A mouse trap's spring is held down by this lever, which passes only a fraction of the force on to a light trigger. Measure rearward from the staple that it is linked to, and upward from the wooden top on which that staple stands.

The staple's wire is 1.05 × 1.25 mm, and its crown leaves 6 mm of height and 6.5 mm of width inside. The spring's 2 mm cross bar pushes up with 16 N, 14 mm back, with its upper side 13 mm up. The trigger's catch is a round 1.5 mm wire that points forward, from 55 to 46 mm back, with its underside 24 mm up. The lever must stay under that round wire without rolling, fly clear when released, and never come off the staple. The trap is used in dry and damp sheds. The yearly need is 60,000 pieces.

The catch should carry as little as possible, so the lever reaches as far back under it as the trigger's arm allows: 55 mm from the eye's centre to the tip. The ratio is then about 3.7 to 1, which leaves some 4.5 N at the catch.

The worst bending is at the cross bar, about 39 mm from the tip: 4.5 × 39 / 0.573 = 306 MPa in 1.8 mm wire. Half-hard low-carbon wire yields at 450 MPa and can still be flattened. In 1.5 mm wire the stress would be about 530 MPa.

The last 7 mm is flattened to 0.7 × 3.5 mm, so that the round catch bears on a face and doesn't roll off. The eye is 4.2 mm inside, loose enough to swing over on the staple. It is bent through 295°, and its end stops about 0.5 mm from the shank, too little for the staple to slip out. The wire former does it all, from coppered wire.

The model, in FreeCAD:

```python
"""Tongue."""

import math

import FreeCAD as App
import Part
from FreeCAD import Vector

TONGUE_D, TONGUE_L, TONGUE_EYE_R, TONGUE_EYE_ANGLE, FLAT_L = 1.8, 55, 3, 295, 7
FLAT_T, FLAT_W, FLAT_RUN = 0.4 * TONGUE_D, 1.96 * TONGUE_D, 1.2 * TONGUE_D  # as wide as the flattening die leaves it


def tongue_path(length):
    """Shank and eye, about the eye's centre."""
    mid, end = (
        Vector(TONGUE_EYE_R * math.cos(math.radians(a)), 0, TONGUE_EYE_R * math.sin(math.radians(a)))
        for a in (90 - TONGUE_EYE_ANGLE / 2, 90 - TONGUE_EYE_ANGLE)
    )
    top = Vector(0, 0, TONGUE_EYE_R)
    shank = Part.LineSegment(Vector(-length, 0, TONGUE_EYE_R), top)
    eye = Part.Arc(top, mid, end)
    return Part.Wire([shank.toShape(), eye.toShape()])


path = tongue_path(TONGUE_L - FLAT_L - FLAT_RUN)

circle = Part.Circle(Vector(-TONGUE_L + FLAT_L + FLAT_RUN, 0, TONGUE_EYE_R), Vector(1, 0, 0), TONGUE_D / 2)
circle.XAxis = Vector(0, 1, 0)
section = Part.Wire([circle.toShape()])

tongue = path.makePipeShell([section], True, False)
# flat tip, from which the catch can't roll off
flat = Part.makeBox(FLAT_L, FLAT_W, FLAT_T, Vector(-TONGUE_L, -FLAT_W / 2, TONGUE_EYE_R - FLAT_T / 2))
corners = [
    Vector(-TONGUE_L + FLAT_L, y * FLAT_W / 2, TONGUE_EYE_R + z * FLAT_T / 2)
    for y, z in ((-1, -1), (1, -1), (1, 1), (-1, 1), (-1, -1))
]
run = Part.makeLoft([Part.makePolygon(corners), section], True)

result = tongue.fuse(run).fuse(flat)
Part.show(result)
```
